Where no roller supports it, the track's ANSI 40 chain needs something to slide on. We want one part for two places, above and below, 40 a year.

It sits between two side plates 74 mm apart. Each plate offers two 4.5 mm holes, 17 mm apart along the chain. From that line of screws toward the chain, the link plates' edges come at 12.2 mm in the upper place and 13.5 mm in the lower. Screw heads on the chain's attachments, beside the links, come no nearer than 23 mm. The pins are 16.5 mm long overall and lie in the middle.

In the lower place the idler's teeth come within 18.5 mm of the middle of the screws at one end, and a roller within 19 mm at the other. On a sill it may carry 172 N. No lubrication; the chain runs both ways.

Chain sliding without oil suggests acetal, and forty a year suggests milling it from block. It fills the 74 mm between the plates, so two M4 threads in each end hold it without brackets. Four screws share the 172 N, or 43 N each.

A groove down the middle takes the chain. Its floor is 12 mm from the screws: the upper run almost rests on it, and the lower run meets it after 1.5 mm. The groove is 19 mm wide, so the pins have 1.25 mm on each side and the chain can't wander. The lands beside it stand at 22 mm, 1 mm clear of the screw heads.

The chain enters from both directions, so floor and lands fall away at 17 degrees over the last 10 mm of each end, about 3 mm, and the groove widens there. At 32 mm long it stays clear of idler and roller.

CAD program (CadQuery, mm):

```python
"""Chain guide. Spans the plates along x; its back lies on z = 0. The chain's pins run through the groove, which is ramped and flared at both mouths."""

import math

import cadquery as cq

UP = (True, True, False)
PLATE_GAP = 74
PLATE_IN = PLATE_GAP / 2
GUIDE_L, GUIDE_SCREW_PITCH = 32, 17
GUIDE_THREAD_L = 12
GUIDE_H, GUIDE_BACK = 30, 8  # whole height, and the part behind the screws
GUIDE_GROOVE_W, GUIDE_GROOVE_DEEP, GUIDE_FLARE = 19, 10, 2
GUIDE_RAMP_L, GUIDE_RAMP_ANGLE = 10, 17  # floor and lands fall away at both ends


def guide_ramp(height, end):
    """The plane of a ramp that starts at that height and falls toward the guide's end at +y or -y; its own y runs down the ramp."""
    angle = math.radians(GUIDE_RAMP_ANGLE)
    return cq.Plane(
        origin=(0, end * (GUIDE_L / 2 - GUIDE_RAMP_L), height),
        xDir=(end, 0, 0),
        normal=(0, end * math.sin(angle), math.cos(angle)),
    )


half, floor = GUIDE_GROOVE_W / 2, GUIDE_H - GUIDE_GROOVE_DEEP
guide = cq.Workplane("XY").box(PLATE_GAP, GUIDE_L, GUIDE_H, centered=UP)
guide = guide.cut(
    cq.Workplane("XY", origin=(0, 0, floor)).box(GUIDE_GROOVE_W, GUIDE_L, GUIDE_GROOVE_DEEP, centered=UP)
)
for end in (-1, 1):
    lands = (
        cq.Workplane(guide_ramp(GUIDE_H, end))
        .center(0, GUIDE_RAMP_L)
        .rect(PLATE_GAP, 2 * GUIDE_RAMP_L)
        .extrude(GUIDE_GROOVE_DEEP)
    )
    mouth = (
        cq.Workplane(guide_ramp(floor, end))
        .polyline([
            (-half, 0),
            (half, 0),
            (half + 2 * GUIDE_FLARE, 2 * GUIDE_RAMP_L),
            (-half - 2 * GUIDE_FLARE, 2 * GUIDE_RAMP_L),
        ])
        .close()
        .extrude(2 * GUIDE_GROOVE_DEEP)
    )
    guide = guide.cut(lands).cut(mouth)
for s in (-1, 1):
    screws = (
        cq.Workplane("YZ", origin=(s * PLATE_IN, 0, GUIDE_BACK))
        .pushPoints([(t * GUIDE_SCREW_PITCH / 2, 0) for t in (-1, 1)])
        .circle(4 / 2)
        .extrude(-s * GUIDE_THREAD_L)
    )
    guide = guide.cut(screws)  # tapped M4

result = guide
```
